The top and bottom of each side door on a charging column are held shut by a turning tongue that reaches behind the front post; one shape should serve left and right doors, four to a column and 4,000 a year. It pivots on a shoulder 8 mm across and 4.1 long, between a seat of 12 and a head of 13; the post's edge lies 25 from this pivot, its rear face is level with the shoulder's seat, and a quarter turn must free the tongue from it. A link on a shoulder of 5.5 x 4.1 drives it at a radius of 18, from 45 degrees above level to 45 below, on the side away from the post, while the tongue draws the door against a gasket that is to be squeezed by 3.5, less the tongue's end play, and then holds an estimated 105 N.

The tongue must slip behind the post, pull, and work on doors of either hand. I make it symmetrical: two link holes at a radius of 18, and a ramp along both flanks, because the leading flank changes with the door.

It reaches 36 from the pivot, 11 past the post's edge. Turned open, its half width of 19.7 leaves 5 to that edge. Each ramp rises at 25 degrees from an edge of 0.8 to the full 3.8, so it supplies 3 of the 3.5 and a push on the door gives the rest.

The blank is laser-cut from 4 mm 304 sheet and ground by 0.1 on each face. That leaves 0.3 of end play on the shoulders, so it turns freely. The post's push tips it in this play, between the head's edge, 6.5 from the pivot, and the seat's edge, 6 from it on the far side. At the post's edge the play thus grows to 0.3 x (25 + 6) / (6.5 + 6) = 0.74, and the squeeze ends at 3.5 - 0.74 = 2.8. The holes are 0.2 over their shoulders.

With 105 N at the end of the flat, 25 from the screw head's edge, the bending stress is 105 x 25 / (23.3 x 3.8² / 6) = 47 N/mm².

The model, in build123d:

```python
"""End cam. The origin is on the pivot's axis and x runs toward the post; z = 0 is the face toward the screw's head, the ramped top faces the shoulder's seat and the post."""

from math import radians, sin, tan
from build123d import *

BOTH = (-1, 1)
CUT = Mode.SUBTRACT
SQUARE = 8
LOCK_T = 4
CAM_LONG = 36
CAM_TIP, CAM_FLANK, CAM_EDGE, CAM_RAMP = 10, 25, 0.8, 25
CAM_STOCK = 0.1  # ground off each face of the cams: 0.3 of end play on their shoulder screws
CAM_T = LOCK_T - 2 * CAM_STOCK
CAM_ARM = 18
CAM_TAIL = CAM_ARM * sin(radians(45))
SHOULDER_SCREWS = {4: (5.5, 8.5, 2.4, 5), 6: (8, 13, 3.1, 9)}
PIVOT_PLAY = 0.2


def grid(wide, high, z=0):
    """The corners of a rectangle, or the ends of a line, about the origin."""
    return [Pos(x, y, z) for x in sorted({-wide / 2, wide / 2}) for y in sorted({-high / 2, high / 2})]


def on(places, spots):
    """Each spot on each place."""
    return [place * spot for place in places for spot in spots]


def level(z):
    """Sketch in x and y, extrude upward."""
    return Plane.XY.offset(z)


def side(x):
    """Sketch in y and z, extrude to the right."""
    return Plane.YZ.offset(x)


def outline(points):
    """A polygon; a third number rounds that corner."""
    with BuildSketch() as sketch:
        Polygon(*[p[:2] for p in points], align=None)
        for p in points:
            if len(p) == 3:
                fillet(sketch.vertices().sort_by_distance((p[0], p[1], 0))[0], p[2])
    return sketch.sketch


def panel(wide, high, radius=0):
    with BuildSketch() as sketch:
        RectangleRounded(wide, high, radius) if radius else Rectangle(wide, high)
    return sketch.sketch


def prism(plane, sketch, depth, mode=Mode.ADD, taper=0):
    extrude(plane * sketch, abs(depth), dir=plane.z_dir * (1 if depth > 0 else -1), taper=taper, mode=mode)


def drill(places, d, depth):
    """Holes that run from each place against its z, as a screw does."""
    with Locations(places):
        Cylinder(d / 2, depth, align=(Align.CENTER, Align.CENTER, Align.MAX), mode=CUT)


CAM_FLANKS = [Pos(CAM_LONG, s * CAM_TIP / 2) * Rot(0, 0, 90 + s * (90 - CAM_FLANK)) for s in BOTH]  # x runs along the flank, y into the cam


def square_hole(t):
    prism(level(0), panel(SQUARE + 0.1, SQUARE + 0.1), t, CUT)


def cam_blank(driven, t):
    """Its tail has a hole for the link of either door. The driven cam sits on the handle's square, the end cams on shoulder screws."""
    ear = CAM_TAIL + 7
    edge = [(CAM_LONG, CAM_TIP / 2, 3), (CAM_LONG - (ear - CAM_TIP / 2) / tan(radians(CAM_FLANK)), ear, 10), (-ear, ear, 7)]
    with BuildPart() as cam:
        prism(level(0), outline(edge + [(x, -y, r) for x, y, r in edge[::-1]]), t)
        drill(on([Pos(-CAM_TAIL, 0)], grid(0, 2 * CAM_TAIL, t)), SHOULDER_SCREWS[4][0] + PIVOT_PLAY, t)
        if driven:
            square_hole(t)
        else:
            drill([Pos(0, 0, t)], SHOULDER_SCREWS[6][0] + PIVOT_PLAY, t)
    return cam.part


driven = False

run = (CAM_T - CAM_EDGE) / tan(radians(CAM_RAMP))
with BuildPart() as cam:
    add(cam_blank(driven, CAM_T))
    for flank in CAM_FLANKS:
        prism(Plane(flank * side(-2 * CAM_LONG).location), outline([(0, CAM_EDGE), (run, CAM_T), (0, CAM_T)]), 4 * CAM_LONG, CUT)

result = cam.part
```
